A guide wheel hangs in a fork under a pivot on the harvester's deck, and a spring presses it against the palm. Two like side plates and a cross plate make the fork. Please design the side plate.

From the pivot, with x away from the trunk and z up:
- The pivot takes a 12 mm bush; the wheel's 8 mm axle is 65 mm away.
- The fork swings from 4.4° outward of plumb to 47° inward. The side plate itself must stop on the deck at both ends.
- The deck is 4 mm thick, its top at z = -16 and its edge at x = 6.
- The cross plate is aluminium, 4 mm thick. Its near face passes 15.5 mm from the pivot on the trunk side, and it runs from 12 to 29 mm along a line 25° outward of the line to the axle.
- Across the fork there is room from 18 to 22.8 mm off its middle.

The wheel takes up to 137 N. Outdoor use; 60 a year.

The side plate is flat and must be welded to an aluminium cross plate, so I laser-cut it from 5052-H32, which welds well. At 4 mm it fits the 4.8 mm of room.

A step in its edge takes the cross plate, which locates it for welding. Round the holes I leave 5 mm of wall at the bush and 4 mm at the axle. A laser can't hold the bush's press fit, so both holes are cut 0.3 mm small and, once the fork is welded, reamed in line through both side plates to 12 H7 and 8 H7.

Both stops are part of the outline. At 4.4° outward a flat on the back meets the deck's edge. At 47° inward a toe of 3 mm radius lands on the deck's top.

The flat leaves the narrowest section, 10 mm deep. Half of 137 N acts about 40 mm from it: 2.8 N m over 66 mm³ is 42 MPa. Next to a weld this alloy still yields at roughly 90 MPa, so the section holds even without counting the cross plate.

The part in FreeCAD (millimetres):

```python
"""Guide cheek. One side of a guide's fork; the pivot is z, and the cross plate (the web) lies along x. Its back meets the deck's edge, and its toe lands on the deck."""

import FreeCAD as App
import Part
from FreeCAD import Vector
from math import acos, atan2, cos, degrees, hypot, pi, radians, sin

BEARING_688 = (8, 10.6, 16, 5)
BUSH_OD = 12
DECK_T = 4
GUIDE_RISE = 16
GUIDE_L = 65
GUIDE_OUT, GUIDE_IN, GUIDE_CRANK = -4.4, 47, 25  # from plumb: the wheels close from 298 to 193 mm; the wheel's angle to its arm's web
GUIDE_T = 4
GUIDE_SPRING_SEAT = 15.5
GUIDE_HORN = 3
GUIDE_WEB = (12, 29)
GUIDE_NOTCH = 6
GUIDE_TOE = 11


def polar(r, angle):
    return r * cos(radians(angle)), r * sin(radians(angle))


def turned(x, y, angle):
    return polar(hypot(x, y), degrees(atan2(y, x)) + angle)


def outline(corners):
    """A face bounded by a band drawn anticlockwise round circles (x, y, r): r = 0 is a sharp corner, r < 0 a hollow one."""
    following = corners[1:] + corners[:1]
    runs = []
    for (x0, y0, r0), (x1, y1, r1) in zip(corners, following):
        out = atan2(y1 - y0, x1 - x0) - acos((r0 - r1) / hypot(x1 - x0, y1 - y0))
        runs.append((Vector(x0 + r0 * cos(out), y0 + r0 * sin(out), 0), Vector(x1 + r1 * cos(out), y1 + r1 * sin(out), 0), out))
    edges = []
    for (a, b, start), (c, _, end), (x, y, r) in zip(runs, runs[1:] + runs[:1], following):
        edges.append(Part.makeLine(a, b))
        if r != 0:
            sweep = (end - start) % (2 * pi)
            if r < 0:
                sweep -= 2 * pi  # a hollow corner turns clockwise
            middle = start + sweep / 2
            edges.append(Part.Arc(b, Vector(x + r * cos(middle), y + r * sin(middle), 0), c).toShape())
    return Part.Face(Part.Wire(edges))


(x0, x1), seat = GUIDE_WEB, -GUIDE_SPRING_SEAT
back = [(*turned(GUIDE_NOTCH + x, z - GUIDE_RISE, 90 - GUIDE_CRANK + GUIDE_OUT), r) for x, z, r in ((3, -15, 4), (0, -DECK_T - 2, 0), (2.5, 5.5, -2.5))]
toe = turned(GUIDE_TOE, GUIDE_HORN - GUIDE_RISE, 90 - GUIDE_CRANK + GUIDE_IN)
eye = polar(GUIDE_L, -GUIDE_CRANK)
profile = outline([(0, 0, 11), (x0 - 4, seat - GUIDE_T, 0), (x0, seat - GUIDE_T, 0), (x0, seat, 0), (x1 + 1, seat, 0), (*eye, 8), *back, (*toe, GUIDE_HORN)])
cheek = profile.translated(Vector(0, 0, -GUIDE_T / 2)).extrude(Vector(0, 0, GUIDE_T))
for d, centre in ((BUSH_OD, (0, 0)), (BEARING_688[0], eye)):
    cheek = cheek.cut(Part.makeCylinder(d / 2, GUIDE_T, Vector(*centre, -GUIDE_T / 2)))

result = cheek
Part.show(result)
```
